- **Job:** anchor a removable valve tube in the outer wall of an arm prosthesis's suction socket.
- **Datum:** the wall's outer surface on the port's axis; outward is plus.
- **Wall:** printed nylon, round across the arm: 13 mm to either side of the axis its surface lies at -1.7. A 26.2 mm recess runs from the surface to -5.5, then a 24.2 mm hole runs inward.
- **Tube:** anodised aluminium; comes from inside with an M24 x 0.75 male thread. Its end must stop at +0.2.
- **Valve plug:** 20.9 mm across, with a silicone O-ring that stands out to 21.5 mm; pulled outward through the port by hand.
- **Loads:** a squeezed rubber collar draws the tube inward all the time; a hand key tightens the tube.
- **Room:** at most 2 mm proud of the wall, under clothing.
- **Environment:** sweat.
- **Quantity:** 300 a year.

The wall is too soft for a fine thread that is opened for service, so the port gets a metal nut, bonded into the recess. It is turned from 6061-T6 bar and anodised black against sweat, thread and all: left bare, the thread could corrode and seize on the tube's. A film of 0.01 mm takes 0.02 mm off the thread's pitch diameter, so the thread is cut that much larger.

The outside is 26 mm, which leaves 0.1 mm a side for adhesive. The foot rests on the recess's ledge at -5.5, so the collar's inward pull goes into the wall and not only into the bond.

The thread is 4.2 mm long, 5.6 turns, with 1 mm of metal outside it. A 1.5 mm relief, 24.2 mm across, lets the threading tool run out before the lip.

The lip starts at +0.2 and stops the tube there. It is 1.2 mm thick, so the ring stands 1.4 mm proud on the axis. At the ring's two sides the round wall falls away, and there the ring would stand 3.1 mm proud, 1.1 mm too much. The wall's designer is therefore asked for a flat 30 mm across round the ring, at the datum's height and faired into the round, which lies up to 2.3 mm lower at the flat's edge. On this flat the ring stands 1.4 mm proud all round. The wall as given still lacks the flat and must get it before it is printed; until then the 2 mm limit is missed.

The lip's 21 mm opening passes the plug, and its outer mouth is chamfered to let the O-ring in. Its inner edge, at +0.2, is rounded to 0.3 mm: the O-ring stands 0.25 mm a side wider than the opening, and a sharp edge could cut it as the plug is pulled out.

CAD program (build123d, mm):

```python
"""Port ring. The tube's nut, bonded in the outer socket."""

from build123d import *

LEAD_IN = 0.3
PORT_D = (26, 24, 21)
PORT_RING_Z = (-5.5, 0.2, 1.4)
PORT_PITCH = 0.75


def revolved(points, mode=Mode.ADD):
    """A half section (radius, z) turned about z."""
    add(Solid.revolve(Face(Wire.make_polygon([(r, 0, z) for r, z in points])), 360, Axis.Z), mode=mode)


def turned(start, *steps, c=LEAD_IN):
    """Steps (diameter, end) along z; their outer edges are chamfered."""
    points, z = [(0, start)], start
    for k, (d, end) in enumerate(steps):
        r, before, after = d / 2, steps[k - 1][0] / 2 if k else 0, steps[k + 1][0] / 2 if k + 1 < len(steps) else 0
        a, b = (min(c, (r - other) / 2, (end - z) / 4) for other in (before, after))
        points += ([(r - a, z), (r, z + a)] if a > 0.1 else [(r, z)]) + ([(r, end - b), (r - b, end)] if b > 0.1 else [(r, end)])
        z = end
    revolved(points + [(0, z)])


def bored(start, *steps, c=LEAD_IN, mouths=(1, 1)):
    """A stepped bore (diameter, end) along z, with a lead-in at each open mouth."""
    points = [(start if k == 0 else steps[k - 1][1], end, d / 2) for k, (d, end) in enumerate(steps)]
    line = [p for z0, z1, r in points for p in ((r, z0), (r, z1))]
    if mouths[0]:
        line[:1] = [(line[0][0] + c, start), (line[0][0], start + c)]
    if mouths[1]:
        line[-1:] = [(line[-1][0], line[-1][1] - c), (line[-1][0] + c, line[-1][1])]
    revolved([(0, start), *line, (0, steps[-1][1])], Mode.SUBTRACT)


PORT_THREAD = (PORT_RING_Z[0], PORT_RING_Z[1] - 2 * PORT_PITCH)

foot, lip, face = PORT_RING_Z
with BuildPart() as p:
    turned(foot, (PORT_D[0], face))
    bored(foot, (PORT_D[1], PORT_THREAD[1]), (PORT_D[1] + 0.2, lip), (PORT_D[2], face), mouths=(0, 1))
    # The lip's inner edge is rounded, as the plug's O-ring is pulled out over it
    fillet(p.edges().filter_by(GeomType.CIRCLE).filter_by_position(Axis.Z, lip - 0.1, lip + 0.1).sort_by(SortBy.LENGTH)[0], LEAD_IN)

result = p.part
```
